On a control panel that is wiped daily with disinfectant, this part is the face that users see and touch. It lies on an aluminium plate of 300 x 84 mm. From the plate's centre, six oval keys of 22 x 13 mm stand at y -22, from x -113 in steps of 33; three of 25 x 15 mm stand at x 126, y -22, 0 and 22; a 7 mm encoder bush comes through at x 92, y 0; and a display of 195 x 13 mm is read at x -30, y 7 through a clear pane of 201 x 19 mm set flush in the plate. The ends of ten pressed-in fasteners show in the plate, the outermost 3 mm across at x ±120, y ±37.5. The keys stand 1.5 mm above the plate. The maker builds 300 panels a year.

The face should cover the plate's fasteners and leave few gaps for liquid. PET film resists disinfectant and stays flat. At 300 a year I cut it by laser, so a changed key layout costs no new die.

It is 0.5 mm thick, which leaves the keys 1 mm proud, enough to find by touch. The outline is 298 x 82 mm, set 1 mm inside the plate, so the film's edge doesn't overhang the metal. The rim is flat and the film stands 0.5 mm above it, so only the bond keeps that edge from being picked up by a cloth. That outline reaches y ±41 and laps the outermost fasteners, which end at y ±39 (37.5 + 1.5), by 2 mm. Set 3 mm inside the plate, the film would end exactly where they do, and the least shift in bonding would bare them to liquid.

Over the display I cut a window of 195 x 13 mm. The film then laps the pane by 3 mm all round, and that lap can be bonded into a closed frame against spills. The key openings leave 0.3 mm round each oval, so the keys move freely. The bush gets a 7.5 mm hole.

CAD program (build123d, mm):

```python
"""Panel foil."""

from build123d import *

PANEL = (300, 84)
PANEL_RIM = 1  # the film laps the plate's outermost fasteners by 2
FOIL_T = 0.5
DISPLAY, DISPLAY_AT = (195, 13), (-30, 7)
KEY_SIZES = [(22, 13)] * 6 + [(25, 15)] * 3
KEY_SPOTS = [(-113 + 33 * k, -22) for k in range(6)] + [(126, 22 * k) for k in (-1, 0, 1)]
KNOB_AT = (92, 0)
UP = (0, 0, 1)
STANDING = (Align.CENTER, Align.CENTER, Align.MIN)
CUT = Mode.SUBTRACT


def rods(starts, way, d, length, mode=Mode.ADD):
    with Locations(*[Plane(start, z_dir=way) for start in starts]):
        Cylinder(d / 2, length, align=STANDING, mode=mode)


def holes(starts, way, d, depth):
    rods(starts, way, d, depth, CUT)


def level(spots, z):
    return [(x, y, z) for x, y in spots]


def windows(plane, spots, size, r, depth):
    with BuildSketch(plane) as sketch, Locations(*spots):
        RectangleRounded(*size, r)
    extrude(sketch.sketch, depth, dir=plane.z_dir, mode=CUT)


def key_outlines(gap=0):
    with BuildSketch() as keys:
        for spot, (long, high) in zip(KEY_SPOTS, KEY_SIZES):
            with Locations(spot):
                Ellipse(long / 2 + gap, high / 2 + gap)
    return keys.sketch


def panel_openings(depth, window):
    extrude(key_outlines(0.3), depth, mode=CUT)
    windows(Plane.XY, [DISPLAY_AT], window, 1, depth)
    holes(level([KNOB_AT], 0), UP, 7.5, depth)


with BuildPart() as foil:
    with BuildSketch():
        RectangleRounded(PANEL[0] - 2 * PANEL_RIM, PANEL[1] - 2 * PANEL_RIM, 1.5)
    extrude(amount=FOIL_T)
    panel_openings(FOIL_T, DISPLAY)

result = foil.part
```
